A roller conveyor's bed must come off its stand for transport. Your part joins the top of each leg to the bed rail above it. There are four legs, so 800 a year.

Origin: the leg's centre line. The leg is 50 × 50 × 2 mm steel tube. Its top ends 6 mm below the rail's underside. The rail is 30 mm wide and runs lengthwise, its middle 10 mm outward from the origin. In its underside is an M6 thread, 37 mm along the rail from the origin. On all four legs that is toward the conveyor's rear, so left and right are mirrored. The screw goes in from below.

Bed and cartons put up to 400 N on a leg. The conveyor stands indoors.

The gap is 6 mm, so the part is a 6 mm plate. It closes the leg's top, and the rail rests on it directly above the tube. The 400 N goes straight down; the screw only holds the bed in place.

The plate covers the 50 mm leg and runs on to 45 mm from the centre, 70 mm long in all. The screw hole, 6.6 mm, sits in that tongue at 10 and 37 mm. Its middle is 12 mm clear of the leg's wall, which leaves room for the screw's head and a key from below.

It is flat and has no countersink, so turning it over gives the other hand. One piece serves all four legs.

S235 welds well to the tube. Laser cutting makes outline, 4 mm corners and hole in one go, and tumbling breaks the edges before welding and powder coating.

The model, in FreeCAD:

```python
"""Leg head."""

import FreeCAD as App
import Part
from FreeCAD import Vector

CLEAR = {3: 3.4, 4: 4.5, 5: 5.5, 6: 6.6, 8: 9, 10: 11, 12: 13.5, 16: 17.5}
LEG = {"w": 50, "h": 50, "wall": 2, "r": 4}
LEG_HEAD = (70, 6)
LEG_SCREW = (10, 37)


def rectangle(u0, u1, v0, v1, radius):
    """A face in XY with rounded corners."""
    r = radius
    k = r * (1 - 0.5 ** 0.5)
    edges = [
        Part.LineSegment(Vector(u0 + r, v0, 0), Vector(u1 - r, v0, 0)),
        Part.Arc(Vector(u1 - r, v0, 0), Vector(u1 - k, v0 + k, 0), Vector(u1, v0 + r, 0)),
        Part.LineSegment(Vector(u1, v0 + r, 0), Vector(u1, v1 - r, 0)),
        Part.Arc(Vector(u1, v1 - r, 0), Vector(u1 - k, v1 - k, 0), Vector(u1 - r, v1, 0)),
        Part.LineSegment(Vector(u1 - r, v1, 0), Vector(u0 + r, v1, 0)),
        Part.Arc(Vector(u0 + r, v1, 0), Vector(u0 + k, v1 - k, 0), Vector(u0, v1 - r, 0)),
        Part.LineSegment(Vector(u0, v1 - r, 0), Vector(u0, v0 + r, 0)),
        Part.Arc(Vector(u0, v0 + r, 0), Vector(u0 + k, v0 + k, 0), Vector(u0 + r, v0, 0)),
    ]
    return Part.Face(Part.Wire([e.toShape() for e in edges]))


def plain_plate(face, t, *drilled):
    """A flat piece; drilled: (diameter, places)."""
    part = face.extrude(Vector(0, 0, t))
    for d, at in drilled:
        for x, y in at:
            part = part.cut(Part.makeCylinder(d / 2, t + 2, Vector(x, y, -1)))
    return part


result = plain_plate(rectangle(-LEG["w"] / 2, LEG["w"] / 2, -LEG["h"] / 2, LEG_HEAD[0] - LEG["h"] / 2, 4), LEG_HEAD[1], (CLEAR[6], [LEG_SCREW]))
Part.show(result)
```
